In a server fan module, one corner of the fan is tied to each half of its plastic carrier by a flexible fastener that must not pass blade hum.
- Carrier half: 1.5 mm wall with a 5 mm hole, at the bottom of an outside recess 1.5 mm deep and 11.4 mm wide.
- Gap between that wall and the fan: 1 mm, to be kept under light pressure.
- Fan flange: 3 mm thick at its 4.4 mm hole, with over 15 mm of free room behind it; at one of the two corners the fan's leads cross beyond that.
- The fan weighs about 190 g and hums at 1,125 Hz.
- Fitted by hand from outside, without tools; it need not come out again.
- Air up to 45 °C for five years.
- 200,000 a year, two per module.

A screw would carry the hum across, so the tie is all rubber: EPDM, which stands years of warm air, compression moulded in a tool that parts along the axis.

From the outside in, a 10 mm head 1.5 mm thick lies flush in the recess, and a 5 mm neck fills the wall. A 6.8 mm collar, pulled through the hole, keeps the fan off the wall. It is 1.12 mm tall for a 1 mm gap, so it stays pressed. The shank matches the 4.4 mm hole and ends in a 5.6 mm barb behind the flange.

From head to barb the pin measures 5.4 mm, while wall, gap and flange add up to 5.5 mm. It is therefore slightly stretched when home and holds without play. The barb tapers into a 7 mm tail with a 3.4 mm bead, which gives fingers something to pull. The tail can stay on, since there is room behind the flange.

CAD program (CadQuery, mm):

```python
"""Isolator pin. It is pulled into its half up to the collar, which stands the fan off, and then through the fan's flange."""

import cadquery as cq

HOLE = 4.4
PLATE = 4
HEAD_D = 10
HEAD_H = 1.5
STAND_OFF, SQUEEZE = 1, 0.12  # the fan's gap to the rims; the share by which a collar is pressed
RIM_H = PLATE - STAND_OFF
COLLAR_D = 6.8
NECK_D, BARB_D, TAIL_L, BEAD_D = 5, 5.6, 8, 3.4
FLANGE = 3.5  # at the middle of the fan's side; it thins to about 3 at the corner hole, so the pin is stretched by about 0.1, not 0.6

seat = RIM_H - HEAD_H
collar = seat + STAND_OFF * (1 + SQUEEZE)
grip = seat + STAND_OFF + FLANGE - 0.6  # shorter than what it ties, so that it is stretched
end = grip + 2 + TAIL_L

# neck, collar, barb, and a pulling tail with a bead
section = [
    (0, HEAD_H), (0, -end), (1, -end), (BEAD_D / 2, 1 - end), (BEAD_D / 2, 1.5 - end), (1.2, 2 - end),
    (1.4, -grip - 3), (BARB_D / 2, -grip - 0.6), (BARB_D / 2, -grip),
    (HOLE / 2, -grip), (HOLE / 2, -collar), (COLLAR_D / 2 - 0.4, -collar), (COLLAR_D / 2, -seat - 0.4), (COLLAR_D / 2, -seat),
    (NECK_D / 2, -seat), (NECK_D / 2, 0), (HEAD_D / 2, 0), (HEAD_D / 2, HEAD_H),
]
pin = (
    cq.Workplane("XZ")
    .polyline(section)
    .close()
    .revolve(360, (0, 0), (0, 1))
    .faces(">Z")
    .edges()
    .fillet(0.5)
)

result = pin
```
